- Shuts the mouth of one stator slot in a small 200 V motor, so that no wire can reach the rotor.
- Datum: the stator's bore; depths run outward into the slot.
- Slot: opening 2.2 mm wide. From 1.2 mm depth it widens, and an insulating liner covers its flanks. The liner's faces are 4.0 mm apart there and spread by 7.5° each.
- Core 40 mm long; the liner stands out 2 mm at both ends.
- Wire: 0.6 mm, enamelled, filling the slot; varnished afterwards.
- The rotor turns 0.35 mm inside the bore.
- 144,000 a year, drawn in together with the coils.

A 0.6 mm wire passes easily through a 2.2 mm opening, so the slot needs a lid that also insulates. A solid strip would take room from the copper. I use polyester film 0.25 mm thick, cut from the reel and folded hot into a channel.

The channel's round back lies against the lips of the opening. Its crown stays 0.95 mm behind the bore, well clear of the rotor. The legs reach 5.5 mm deep and spread at the liner's own 7.5°, so they lie flat against it for about 2.6 mm. A wire would have to work its way round this lap to touch the core.

At 44 mm the wedge is as long as the liner and covers the core's sharp edges by 2 mm at each end. The varnish then bonds it in place.

The model, in CadQuery:

```python
"""Slot wedge. A channel of film that shuts the slot's mouth and laps inside the liner."""

from math import cos, radians, sin
import cadquery as cq

CORE_L = 40
SLOTS = 24
SLOT_DEPTH = 13.5
SLOT_R = 3.4
SLOT_FLARE = 180 / SLOTS
LINER_T = 0.25
CUFF = 2
WEDGE_AT = 3.2
WEDGE_END = 5.5


def polar(r, angle):
    return r * cos(radians(angle)), r * sin(radians(angle))


def pear(near, far, radius, flare):
    """Two round ends on the x axis, joined by flanks that flare toward the far one."""
    small = radius - (far - near) * sin(radians(flare))
    (u, v), (x, y) = polar(small, 90 + flare), polar(radius, 90 + flare)
    return (
        cq.Workplane("XY", origin=(0, 0, -CUFF))
        .moveTo(near + u, v)
        .threePointArc((near - small, 0), (near + u, -v))
        .lineTo(far + x, -y)
        .threePointArc((far + radius, 0), (far + x, y))
        .close()
    )


def slot_room(inset=0):
    """All that lies within a slot's liner and its wedge's outer skin, or inset from it."""
    return pear(WEDGE_AT, SLOT_DEPTH - SLOT_R, SLOT_R - LINER_T - inset, SLOT_FLARE)


length = CORE_L + 2 * CUFF
mouth = (
    cq.Workplane("XY", origin=(0, 0, -CUFF))
    .rect(2 * WEDGE_END, 2 * SLOT_R)
    .extrude(length)
)
wedge = (
    slot_room().extrude(length)
    .cut(slot_room(LINER_T).extrude(length))
    .intersect(mouth)
)

result = wedge
```
